A small motor drives the first wheel of a servo's gear train through this part. Heights are from the motor's face.

- Motor shaft: Ø2.00 mm, plain, ending at 2.95. The motor's nose stands 1.0 high. The shaft can be backed from behind during fitting.
- Wheel: 46 teeth, module 0.3, 20°, profile shift −0.35, on an axis 8.85 mm away, with its face from 1.65 to 2.65. It floats by 0.15 in all.
- Room: a fixed Ø5.4 bore round the shaft, closed at 3.35.
- Torque up to 23.5 mN·m in both directions, 20,000 rpm, greased.
- It must never slip or work loose on the shaft.
- We need 5,000 a year.

The centre distance leaves 2 × 8.85 / 0.3 − 46 = 13 teeth. So few would be undercut, and a shift of +0.35 prevents that while matching the wheel. The tips come to 4.71 mm, inside the 5.4 bore.

The shaft has no flat, so the grip is a press fit: a 1.98 bore on 2.00. Only 0.69 mm of steel lies between bore and tooth root, and an elastic estimate puts the hoop stress above the yield point. A hardened pinion could crack there. 42CrMo4 toughened to 30 HRC gives a little and keeps its grip. Even 100 MPa of pressure with friction of 0.1 would hold about 107 mN·m, over four times the load.

The teeth are hobbed and the bore is reamed in a jig. At 1.7 mm long the pinion covers the wheel's face with 0.4 mm below. The 0.3 above is the chamfer that leads the wheel in.

CAD program (FreeCAD, mm):

```python
"""Motor pinion. Its lower end is z = 0, which sits 1.25 above the motor's face."""

import FreeCAD as App
import Part
from FreeCAD import Vector
from math import acos, cos, degrees, pi, radians, sin, tan


class Gear:
    def __init__(self, module, teeth, shift, backlash):
        self.module = module
        self.teeth = teeth
        self.shift = shift
        self.backlash = backlash


PINION_M = Gear(0.3, 13, 0.35, 0.025)
PRESSURE_ANGLE = 20


def tip_d(gear):
    return gear.module * (gear.teeth + 2 + 2 * gear.shift)


def root_d(gear):
    return tip_d(gear) - 4.5 * gear.module


LEAD_IN = 0.3
PINION_M_L = 1.7
PINION_M_BORE = 1.98


def polar(r, angle):
    return Vector(r * cos(angle), r * sin(angle), 0)


def teeth(gear):
    """Involute teeth as a hob leaves them, with one tooth on +X."""
    alpha, pitch = radians(PRESSURE_ANGLE), 2 * pi / gear.teeth
    base, tip, root = gear.module * gear.teeth / 2 * cos(alpha), tip_d(gear) / 2, root_d(gear) / 2
    foot = root + gear.module / 4
    middle = (max(foot, base) + tip) / 2

    def half(r):
        roll = acos(min(base / r, 1))
        return (pi / 2 + 2 * gear.shift * tan(alpha) - gear.backlash / gear.module) / gear.teeth + tan(alpha) - alpha - tan(roll) + roll

    edges = []
    for k in range(gear.teeth):
        at = k * pitch
        rising = [polar(r, at - half(r)) for r in (foot, middle, tip)]
        falling = [polar(r, at + half(r)) for r in (tip, middle, foot)]
        edges.append(Part.Arc(*rising).toShape())
        edges.append(Part.Arc(rising[-1], polar(tip, at), falling[0]).toShape())
        edges.append(Part.Arc(*falling).toShape())
        edges.append(Part.Arc(falling[-1], polar(root, at + pitch / 2), polar(foot, at + pitch - half(foot))).toShape())
    return Part.Face(Part.Wire(edges))


def tip_chamfer(r, z):
    """The cone that a lead-in leaves on the ends of teeth whose tips lie on r."""
    return Part.makeCone(r - LEAD_IN + z, r - LEAD_IN, z)


gear = PINION_M
length = PINION_M_L
bore = PINION_M_BORE

part = teeth(gear).extrude(Vector(0, 0, length))
cone = tip_chamfer(tip_d(gear) / 2, length)
# The cone's seam lies in a gap, so that it splits no tooth
cone.rotate(Vector(0, 0, 0), Vector(0, 0, 1), degrees(pi / gear.teeth))
part = part.common(cone)
part = part.cut(Part.makeCylinder(bore / 2, length))

result = part
Part.show(result)
```
